Design the lowest cover of a self-driving lobby robot. It hides the running gear between chassis and floor, 200 a year, and gets shoes, mop water and the odd trolley.

Datum: floor z = 0, robot's middle x = y = 0, y backward.

- The cover above starts at z = 93, 526 wide and 512 deep with full, rounded corners; don't stand out past it.
- The chassis plate, 504 x 470 with 150 mm corners, spans z = 86 to 92.
- Four spacers with M5 threads end at z = 31, at (±205, ±125).

These reach the floor or nearly so, and must move freely:

- tyres: |x| 190 to 235, |y| up to 70
- castors: sweep 48 mm round (±146, ±168)
- wheel links with pivots: |x| 129 to 189, y -110 to 60
- rollers with pins: |x| 33 to 93, within 33 mm of y = ±204

Keep 20 mm off the floor, for ramps. It must come off downward.

This is a shallow tray, 64 mm deep and over half a metre across, with a floor full of openings. At 200 a year I vacuum form it from 4 mm ABS sheet, which ends near 3 mm, and rout the openings afterwards. The forming itself needs just a plug, and paint finishes the cover.

The walls widen upward, by about 4 degrees at the rim and more below, so the tray leaves its plug easily and meets the cover above just inside its outline. The lower edge has a 9 mm radius, which the sheet can follow.

The floor lies from z = 28 to 31, flat on the four spacers, with 6 mm holes for M5 screws from below. That keeps 28 mm off the floor.

The castor openings are 100 mm across, 2 mm clear of the sweep. The wheel openings leave 4.5 mm outside the tyre and 6 mm at its ends, and step inward to let the link and its pivot through. Each roller has its own opening, longer on the side where its pin carries the nut.

CAD program (FreeCAD, mm):

```python
"""Skirt."""

import math
import FreeCAD as App
import Part
from FreeCAD import Vector

WALL = 3  # formed ABS covers
SKIRT_Z = 28
SKIRT_TOP = 92
SKIRT = [(10, 243, -236, 236, 0, 3.1, 3.1), (45, 254, -247, 247, 0, 3.1, 3.1), (75, 260, -253, 253, 0, 3.1, 3.1), (110, 263, -256, 256, 0, 3.1, 3.1)]
TRACK = 424
TYRE_D = 140
TYRE_W = 45
ROLLER_X = 66
ROLLER_Y = 204
LINK_X = TRACK / 2 - 50
PIVOT_Y = -94
CASTOR_PITCH = (292, 336)
CASTOR_OPENING = 100
BAND_POST_PITCH = (410, 250)
SKIRT_EDGE = 9
FAR = 700


def grid(dx, dy, at=(0, 0)):
    return [(at[0] + i * dx / 2, at[1] + j * dy / 2) for j in (-1, 1) for i in (-1, 1)]


def path(corners):
    """Closed wire of lines and tangent arcs through corners (a, b, radius)."""
    points, runs = [Vector(c[0], c[1], 0) for c in corners], []
    for k, (p, corner) in enumerate(zip(points, corners)):
        a = (points[k - 1] - p).normalize()
        b = (points[(k + 1) % len(points)] - p).normalize()
        half, r = math.acos(a.dot(b)) / 2, corner[2]
        runs.append([p + a * (r / math.tan(half)), p + (a + b).normalize() * (r / math.sin(half) - r), p + b * (r / math.tan(half))])
    edges = []
    for k, run in enumerate(runs):
        edges.append(Part.Arc(*run).toShape())
        after = runs[(k + 1) % len(runs)][0]
        if (after - run[-1]).Length > 1e-6:
            edges.append(Part.LineSegment(run[-1], after).toShape())
    return Part.Wire(edges)


def pad(corners, a, b):
    """An outline extruded along z from a to b."""
    solid = Part.Face(path(corners)).extrude(Vector(0, 0, b - a))
    return solid.translated(Vector(0, 0, a))


def holes(d, a, b, at):
    """Cutters for a pattern of holes along z."""
    return [Part.makeCylinder(d / 2, b - a, Vector(x, y, a)) for x, y in at]


def even(rows, between=3):
    """More rows, on smooth curves through the given ones."""
    steps = [math.hypot(b[0] - a[0], max(abs(v - u) for u, v in zip(a[1:4], b[1:4]))) for a, b in zip(rows, rows[1:])]
    rates = [[(v - u) / h for u, v in zip(a, b)] for a, b, h in zip(rows, rows[1:], steps)]
    slopes = [rates[0], *([(p * j + q * h) / (h + j) for p, q in zip(a, b)] for a, b, h, j in zip(rates, rates[1:], steps, steps[1:])), rates[-1]]
    out = []
    for k, h in enumerate(steps):
        for t in (i / between for i in range(between)):
            out.append([(1 + 2 * t) * (1 - t) ** 2 * a + t * (1 - t) ** 2 * h * p + t * t * (3 - 2 * t) * b + t * t * (t - 1) * h * q
                        for a, b, p, q in zip(rows[k], rows[k + 1], slopes[k], slopes[k + 1])])
    return [*out, rows[-1]]


def on_row(row, degrees):
    """The point of a row's outline at that bearing from +x."""
    z, half, front, back, mid, full_front, full_back = row
    c, s = math.cos(math.radians(degrees)), math.sin(math.radians(degrees))
    depth, full = (back - mid, full_back) if s > 0 else (mid - front, full_front)
    r = (abs(c) ** full + abs(s) ** full) ** (-1 / full)
    return Vector(half * r * c, mid + depth * r * s, z)


def body(rows, inset=0, seam=90, count=32):
    """The smooth solid through rows, or the one that lies inset under its surface."""
    net = [[on_row(row, seam + 360 * j / count) for j in range(count)] for row in even(rows)]
    rings = []
    for i, ring in enumerate(net):
        under, over = net[max(i - 1, 0)], net[min(i + 1, len(net) - 1)]
        points = [p - (ring[(j + 1) % count] - ring[j - 1]).cross(over[j] - under[j]).normalize() * inset for j, p in enumerate(ring)]
        if i in (0, len(net) - 1):
            level = sum(p.z for p in points) / count
            points = [Vector(p.x, p.y, level) for p in points]
        curve = Part.BSplineCurve()
        curve.interpolate(Points=points, PeriodicFlag=True, Parameters=[float(j) for j in range(count + 1)])
        rings.append(Part.Wire([curve.toShape()]))
    return Part.makeLoft(rings, True, False, False, 8)


CASTORS = grid(*CASTOR_PITCH)
ROLLERS = [(ROLLER_X, -ROLLER_Y), (ROLLER_X, ROLLER_Y)]
BAND_POSTS = grid(*BAND_POST_PITCH)
WELL_IN, WELL_STEP, WELL_OUT, WELL_END, WELL_NOSE = LINK_X - 37, LINK_X + 31, (TRACK + TYRE_W) / 2 + 4.5, TYRE_D / 2 + 6, PIVOT_Y - 19
WHEEL_WELL = [(WELL_IN, WELL_NOSE, 10), (WELL_STEP, WELL_NOSE, 10), (WELL_STEP, -WELL_END, 10), (WELL_OUT, -WELL_END, 10), (WELL_OUT, WELL_END, 10), (WELL_IN, WELL_END, 10)]
ROLLER_WELL = [(-17, -35), (15, -35), (31, -9), (31, 9), (15, 35), (-17, 35), (-37, 9), (-37, -9)]
WHEEL_WELLS = [[(side * x, y, r) for x, y, r in well[::side]] for side in (1, -1) for well in (WHEEL_WELL, *([(x + a, y + b, 8) for a, b in ROLLER_WELL] for x, y in ROLLERS))]


def skirt_body(inset=0):
    below = Part.makeBox(2 * FAR, 2 * FAR, SKIRT_Z + inset, Vector(-FAR, -FAR, 0))
    solid = body(SKIRT, inset).cut(below)
    bottom = min(solid.Faces, key=lambda f: f.CenterOfMass.z)
    return solid.makeFillet(SKIRT_EDGE - inset, bottom.Edges)


above = Part.makeBox(2 * FAR, 2 * FAR, FAR - SKIRT_TOP, Vector(-FAR, -FAR, SKIRT_TOP))
part = skirt_body().cut(above)
part = part.cut(skirt_body(WALL))

cutters = holes(CASTOR_OPENING, 0, SKIRT_Z + 2 * WALL, CASTORS)
for well in WHEEL_WELLS:
    cutters.append(pad(well, 0, SKIRT_Z + 2 * WALL))
cutters += holes(6, 0, SKIRT_Z + 2 * WALL, BAND_POSTS)
for cutter in cutters:
    part = part.cut(cutter)

result = part.removeSplitter()
Part.show(result)
```
